Needed 3,000 times a year, this jaw carries one finger of a pneumatic gripper and slides 4 mm outward along X in a greased, hard-coated channel 15 mm wide, floor at Z 47.5, with three grooves a side at Z 49.8, 53.6 and 57.4, each 2.5 mm high at the mouth with 15° flanks, 21.2 mm across the bottoms and ending at X 48. A second such jaw, turned half round, faces it across X 0, and all places here hold with both jaws closed. A wedge 11.4 mm wide rises 9 mm to push it out and sinks to pull it in with up to 1,160 N, through 3.6 mm grooves either side of a 5 mm web that start at X 2 at Z 55.3 and slope outward 4 in 9 going down; a cover lies above at Z 64.8 out to X 12.3. The finger sits at Z 67 on M5 screws at X 18.5 and 34.5 with 8 mm sleeves, and loads it with 590 N at 100 mm height, and a switch cam hangs below on M2 and M2.5 screws at Y ∓2.1, Z 50.2.

The finger's 590 N acts 113 mm above the middle rib and tilts the jaw with 67 Nm. I make it 43.2 mm long, as much as the channel holds when it is open, which keeps the rib ends near 21 MPa.

Ribs and hooks slide under load for millions of strokes, so the jaw is 16MnCr5: milled and broached soft, case-hardened, then ground to 0.01 mm play a flank. Between the ribs the wheel reaches only a 1.15 mm land at each tip. The rest is relieved by 0.1 mm and holds grease.

Two slanted hooks, 3.5 mm thick, reach into the wedge's grooves from the side walls, with 0.04 mm of play on each face, so the wedge can both push and pull. The inner end steps down to Z = 64.5 to pass under the cover. A pocket from X = 22 outward takes the cam, and its end wall holds the cam's two screws.

The part in CadQuery (millimetres):

```python
"""Base jaw. Case-hardened base jaw: three ground ribs a side, and two slanted hooks in its inner end."""

import math
import cadquery as cq

LEAD_IN, EDGE = 0.3, 0.2
ANODISE = 0.025  # hard coat on the channel, whose sizes are given without it
GROWTH = ANODISE / 2  # so much of the coat stands on each face
TAP_DRILL = {2: 1.6, 2.5: 2.05, 3: 2.5, 4: 3.3, 5: 4.2, 6: 5}
DRILL_POINT = 140
SEAT_D, SEAT_DEPTH = 8, 2.5  # H7, for centring sleeves of 8 h6
CHANNEL_W = 15
RIB_Z, RIB_PITCH, RIB_COUNT, RIB_FLANK = 49.8, 3.8, 3, 15
GROOVE_MOUTH = 2.5
GUIDE_PLAY = 0.01  # on each flank of the coated guide; the hardened ribs are ground to it, and their tips run clear
JAW_W, JAW_RIB_W, JAW_Z0, JAW_Z1 = 14.6, 21, 47.7, 67
JAW_X0, JAW_X1, JAW_STEP_X, JAW_STEP_Z = 0.3, 43.5, 13.7, 64.5
FINGER_X, FINGER_PITCH, FINGER_THREAD, FINGER_DRILLED = 18.5, 16, 11, 12.4
JAW_STROKE = 4
RIB_LAND, RIB_RELIEF = 1.15, 0.1
RIB_PLAY, LAND_Y = GUIDE_PLAY + GROWTH, JAW_RIB_W / 2 - RIB_LAND
PISTON_STROKE = 9
SLOPE = JAW_STROKE / PISTON_STROKE
WEDGE_W = 11.4
WEB_W = 5
WEDGE_Z1 = 55.3
CORE_X, HOOK_T, SLIDE_T = 2, 3.6, 3.6
HOOK_PLAY, SIDE_PLAY, BACK_PLAY = 0.04, 0.2, 0.3
POCKET_W, POCKET_Z, POCKET_X, POCKET_R = 9.6, 52.9, 22, 1.6
CAM_Y = 2.1
CAM_Z = 50.2
SPINDLE_HOLE = 2.2
SPINDLE_SEAT = 1.5
LOCK_THREAD = 4
LOCK_DRILLED = 4.8
RIB_LEVELS = [RIB_Z + k * RIB_PITCH for k in range(RIB_COUNT)]
FINGER_HOLES = [FINGER_X, FINGER_X + FINGER_PITCH]


def hole(*steps, mouth=LEAD_IN, point=False):
    """The room of a hole that runs down from z = 0: a (diameter, depth) for each step."""
    radius = steps[0][0] / 2
    outline, z = [(0, 0), (radius + mouth, 0)], -mouth
    for d, depth in steps:
        outline += [(d / 2, z), (d / 2, -depth)]
        z = -depth
    outline.append((0, z - point * steps[-1][0] / 2 / math.tan(math.radians(DRILL_POINT / 2))))
    return cq.Workplane("XZ").polyline(outline).close().revolve(360, (0, 0), (0, 1))


def tapped(size, thread, drilled, mouth=EDGE):
    """A blind tapped hole."""
    return hole((size, thread), (TAP_DRILL[size], drilled), mouth=mouth, point=True)


def rib_half_height(y, play=0.0):
    """Half the height of a guide groove at y; with play, of the rib that runs in it."""
    flank = math.radians(RIB_FLANK)
    return GROOVE_MOUTH / 2 - (y - CHANNEL_W / 2) * math.tan(flank) - play / math.cos(flank)


def guide_outline(width, over_ribs, z0, z1, play=0.0):
    """The corners (y, z) of the toothed section that the channel and the jaws share."""
    side = [(width / 2, z0)]
    for z in RIB_LEVELS:
        side += [(y / 2, z + way * rib_half_height(y / 2, play)) for y, way in ((width, -1), (over_ribs, -1), (over_ribs, 1), (width, 1))]
    side.append((width / 2, z1))
    return side + [(-y, z) for y, z in reversed(side)]


def slant(x, z):
    """Where the wedge face that passes x at the top of the head lies at height z."""
    return x + (WEDGE_Z1 - z) * SLOPE


def slanted_strip(x0, x1, z0, z1):
    """The corners (x, z) of the strip between two wedge faces."""
    return [(slant(x0, z0), z0), (slant(x1, z0), z0), (slant(x1, z1), z1), (slant(x0, z1), z1)]


def jaw_outline(play=RIB_PLAY):
    """The corners (y, z) of a jaw's section."""
    return guide_outline(JAW_W, JAW_RIB_W, JAW_Z0, JAW_Z1, play)


jaw = cq.Workplane("YZ", origin=(JAW_X0, 0, 0)).polyline(jaw_outline()).close().extrude(JAW_X1 - JAW_X0)

# Pocket for the switch cam, and a lead-in all round both ends
pocket = (
    cq.Workplane("XY", origin=(JAW_X1, 0, JAW_Z0))
    .rect(2 * (JAW_X1 - POCKET_X), POCKET_W)
    .extrude(POCKET_Z - JAW_Z0)
    .edges("|Z")
    .fillet(POCKET_R)
)
jaw = jaw.cut(pocket).faces("<X or >X").edges().chamfer(LEAD_IN)

# Grease reliefs between the ribs
ribs = cq.Workplane("YZ").polyline(jaw_outline(RIB_PLAY + RIB_RELIEF)).close().extrude(JAW_X1)
reliefs = (
    cq.Workplane("YZ")
    .center(0, RIB_LEVELS[1])
    .rect(2 * LAND_Y, RIB_LEVELS[-1] - RIB_LEVELS[0])
    .extrude(JAW_X1)
    .cut(ribs)
)
jaw = jaw.cut(reliefs)

# Step under the cover
step = cq.Workplane("XY", origin=(0, 0, JAW_STEP_Z)).rect(2 * JAW_STEP_X, JAW_RIB_W).extrude(JAW_Z1 - JAW_STEP_Z)
jaw = jaw.cut(step).faces(">Z").edges("not >X").chamfer(LEAD_IN)

# Slanted recess: room for the wedge's core, web and slide
inner, outer, back = CORE_X + HOOK_PLAY, CORE_X + HOOK_T - HOOK_PLAY, CORE_X + HOOK_T + SLIDE_T + BACK_PLAY
for x0, x1, width in ((-back, inner, WEDGE_W), (inner, outer, WEB_W), (outer, back, WEDGE_W)):
    strip = cq.Workplane("XZ").polyline(slanted_strip(x0, x1, JAW_Z0, JAW_STEP_Z)).close()
    jaw = jaw.cut(strip.extrude(width / 2 + SIDE_PLAY, both=True))

# Finger threads with sleeve seats
finger_hole = hole((SEAT_D, SEAT_DEPTH), (5, FINGER_THREAD), (TAP_DRILL[5], FINGER_DRILLED), mouth=EDGE, point=True)
for x in FINGER_HOLES:
    jaw = jaw.cut(finger_hole.translate((x, 0, JAW_Z1)))

# The lock screw's thread and the spindle's seat, in the pocket's wall
lock_hole = tapped(2.5, LOCK_THREAD, LOCK_DRILLED, mouth=LEAD_IN)
spindle_hole = hole((SPINDLE_HOLE, SPINDLE_SEAT))
for room, y in ((lock_hole, CAM_Y), (spindle_hole, -CAM_Y)):
    jaw = jaw.cut(room.rotate((0, 0, 0), (0, 1, 0), 90).translate((POCKET_X, y, CAM_Z)))

result = jaw
```
